Between a sounder's resonator and the roof of its cover there is a gap that sound should cross without leaking sideways. Heights are from the resonator's flat top.

- Resonator top: flat to 17.8 mm diameter, with a 6 mm sound hole on the axis.
- Roof: at 2.0 mm, flat to 17.6 mm diameter, with a 10 mm window on the axis.
- The cover is screwed on, so the roof turns 3.6 times as it comes down. The drag may not exceed 0.1 N·m.
- The part must also press lightly on the resonator, which keeps the plugs of the boards below it together, and take up small differences in height.
- It stays on the resonator when the cover comes off.
- 20,000 a year, dry, -20 to +45 °C outside.

The gap varies and the roof slides, so this wants to be soft. I choose polyurethane foam 3 mm thick. In the 2 mm gap it is squeezed by a third, which leaves travel for differences in height and keeps a gentle push on the boards.

The ring is 17 mm outside, within the flats above and below. Its 11 mm bore stands 0.5 mm back from the window all round, so the foam doesn't cover the opening. That leaves a wall 3 mm wide, stable enough not to roll as the roof turns on it.

The underside is self-adhesive and stays on the resonator. The upper side has a slippery skin, which should hold the drag to about 0.03 N·m. Plain round contours suit a steel-rule die.

The part in CadQuery (millimetres):

```python
"""Foam ring. Drawn free; the roof squeezes it by a third. It leads the sound to the window and keeps the boards plugged."""

import cadquery as cq

FOAM_D, FOAM_BORE, FOAM_T = 17, 11, 3

result = (
    cq.Workplane("XY")
    .circle(FOAM_D / 2)
    .circle(FOAM_BORE / 2)
    .extrude(FOAM_T)
)
```
